Where a robot's cable conduit ends at the forearm, something has to hold it square to a flat pad and guide the cables through. The pad is 62.2 × 66.2 mm, with a 40 mm cable hole in its centre. Round that centre are four M5 threads on a 46 × 50 mm rectangle, the longer side along the pad's longer side.

The conduit is corrugated, 40 mm outside, and its corrugations can be gripped down to 38.5 mm. It should push in by hand and stay put under a 50 N pull while the elbow swings it about. It carries no other load. Expect dust, spatter and up to 55 °C. The forearm moves fast, so grams count. Quantity is 1,200 a year, one on each robot, and the tool has to stay simple.

The piece is a rim with a short neck, moulded in PA6 with 30% glass for low mass and a firm lip. The lip is a closed ring and hardly gives: to let the conduit by, it would have to stretch 1.5 / 38.5 = 3.9%, and this plastic breaks at about 3.5% when dry. It is the conduit's thin corrugations that give. Everything draws toward the pad or away from it, so a two-plate mould is enough.

The neck holds the conduit. It ends 22 mm from the pad, with a 40 mm bore and walls 3 mm thick. Over the last 2 mm the bore narrows to 38.5 mm. This lip snaps 0.75 mm into a corrugation and holds the conduit against the pull. The bore only gets wider toward the pad, so the core that forms it comes straight out.

The rim is 62 × 66 mm, just inside the pad, and 8 mm high. It is hollowed from below to a 3 mm skin to save mass and avoid sink marks. Bosses 11 mm across stay solid round the four screw holes, so the screws press on full height.

The part in FreeCAD (millimetres):

```python
"""Conduit flange. Its lip snaps into one of the conduit's corrugations."""

import math
import FreeCAD as App
import Part
from FreeCAD import Vector

Z = Vector(0, 0, 1)
O = Vector(0, 0, 0)
BOTH = (1, -1)
CLEARANCE = {3: 3.4, 4: 4.5, 5: 5.5, 6: 6.6, 8: 9.0, 10: 11.0, 16: 18.0}


class CONDUIT:
    d = 40
    grip = 38.5


class GLAND:
    width = 62
    height = 66
    corner = 8
    rim = 8
    wall = 3
    lip = 2
    length = 22
    screws = (46, 50)


def corners(width, height):
    return [(i * width / 2, j * height / 2) for i in BOTH for j in BOTH]


def oblong(width, height, radius, z=0):
    x, y = width / 2 - radius, height / 2 - radius
    centres = [(x, y), (-x, y), (-x, -y), (x, -y)]
    arcs = [Part.makeCircle(radius, Vector(cx, cy, z), Z, 90 * i, 90 * (i + 1)) for i, (cx, cy) in enumerate(centres)]
    edges = []
    for i, arc in enumerate(arcs):
        following = arcs[(i + 1) % 4]
        edges += [arc, Part.makeLine(arc.Vertexes[-1].Point, following.Vertexes[0].Point)]
    return Part.Wire(edges)


def boss(d, start, end, at=O, way=Z, draft=1):
    """A cast boss, d across at its end and wider toward its start."""
    wide = d / 2 + (end - start) * math.tan(math.radians(draft))
    return Part.makeCone(wide, d / 2, end - start, at + way * start, way)


def tub(width, height, corner, depth, draft, radius):
    """A drafted block whose far edges are rounded."""
    inset = depth * math.tan(math.radians(draft))
    far = oblong(width - 2 * inset, height - 2 * inset, corner - inset, depth)
    block = Part.makeLoft([oblong(width, height, corner), far], True, True)
    return block.makeFillet(radius, [e for e in block.Edges if e.CenterOfMass.z > depth - 0.01])


def conduit_flange_form():
    form = tub(GLAND.width, GLAND.height, GLAND.corner, GLAND.rim, 2, 2)
    return form.fuse(boss(CONDUIT.d + 2 * GLAND.wall, 0, GLAND.length, draft=1)).removeSplitter()


inside = GLAND.rim - GLAND.wall
relief = tub(GLAND.width - 2 * GLAND.wall, GLAND.height - 2 * GLAND.wall, GLAND.corner - GLAND.wall, inside, 2, 1)
for x, y in corners(*GLAND.screws):
    relief = relief.cut(boss(11, 0, inside, Vector(x, y, inside), -Z, 2))

flange = conduit_flange_form()
flange = flange.cut(relief)
flange = flange.cut(boss(CONDUIT.d, 0, GLAND.length - GLAND.lip, draft=1))
flange = flange.cut(boss(CONDUIT.grip, 0, GLAND.length, draft=1))
for x, y in corners(*GLAND.screws):
    flange = flange.cut(boss(CLEARANCE[5], 0, GLAND.rim, Vector(x, y, 0), Z, 1))

result = flange.removeSplitter()
Part.show(result)
```
